- Job: raises one end of a cross member above a side beam in a small brick-built toy vehicle, so that the member's underside lies 3.2 mm above the beam's top.
- Below, from the beam's top face: studs 4.82 mm across and 1.7 mm high, in one row on an 8 mm pitch. Two of them are free for this part.
- Above: the cross member lies at right angles over one of those two stud positions. Its underside has 4.8 mm sockets for standard studs.
- It must not turn on the beam when the cross member is pulled sideways.
- Load: up to 40 N downward, when a child presses a brick on near this end.
- Built and parted by hand, many times; indoor use.
- 40,000 a year.

The part must stand 3.2 mm high, grip studs below, offer studs above and resist turning. One stud would let it swivel, so it covers two: 7.8 x 15.8 mm, which leaves 0.2 mm to its neighbours on the grid.

ABS, injection moulded, holds the small fit that a hand can press. The 4.8 mm pocket grips the 4.82 mm studs between its 1.5 mm side walls, and a 3.2 mm pin between the two studs closes each socket lengthwise.

The pocket is 2.1 mm deep, enough for a 1.7 mm stud, and leaves a 1.1 mm roof. A solid stud on that roof would sink as it cools, so a 2.6 mm dimple cores each one from below and leaves about 1.1 mm all round.

The cross member bears on half the plate, roughly 35 mm² of wall and pin. 40 N gives about 1 MPa. The outside has 0.6° of draft, and the mould parts at the underside.

The model, in CadQuery:

```python
"""Spacer plate."""

import cadquery as cq

PITCH = 8
PLATE = 3.2
JOINT = 0.2  # between neighbouring bricks
SOCKET = 4.8  # room for a stud between the walls and the pin
GRIP = 0.02  # interference of studs, for a hand's force; brick moulds hold 0.01
STUD_D = SOCKET + GRIP
STUD_H = 1.7
STUD_EDGE = 0.2
DIMPLE_D, DIMPLE_H = 2.6, 1.6  # cores out a closed stud from below
ROOF = 1.1
DRAFT = 0.6
SPACER_STUDS = 2


def span(studs):
    return studs * PITCH - JOINT


def row(count):
    """Centres of a row of studs."""
    return [(i - (count - 1) / 2) * PITCH for i in range(count)]


def stud():
    return (
        cq.Workplane("XY")
        .circle(STUD_D / 2)
        .extrude(STUD_H)
        .faces(">Z")
        .edges()
        .fillet(STUD_EDGE)
    )


studs = SPACER_STUDS

boss = stud().val()
bosses = (
    cq.Workplane("XY", origin=(0, 0, PLATE))
    .pushPoints([(0, y) for y in row(studs)])
    .eachpoint(lambda loc: boss.moved(loc), True)
)

# underside: walls and pins grip the studs below
underside = (
    cq.Workplane("XY")
    .rect(SOCKET, (studs - 1) * PITCH + SOCKET)
    .pushPoints([(0, y) for y in row(studs - 1)])
    .circle((PITCH - SOCKET) / 2)
    .extrude(PLATE - ROOF)
)

dimple = cq.Solid.makeCone(DIMPLE_D / 2, DIMPLE_D / 2 - STUD_EDGE, DIMPLE_H)
dimples = (
    cq.Workplane("XY", origin=(0, 0, PLATE - ROOF))
    .pushPoints([(0, y) for y in row(studs)])
    .eachpoint(lambda loc: dimple.moved(loc), True)
)

result = (
    cq.Workplane("XY")
    .rect(span(1), span(studs))
    .extrude(PLATE, taper=DRAFT)
    .cut(underside)
    .union(bosses)
    .cut(dimples)
)
```
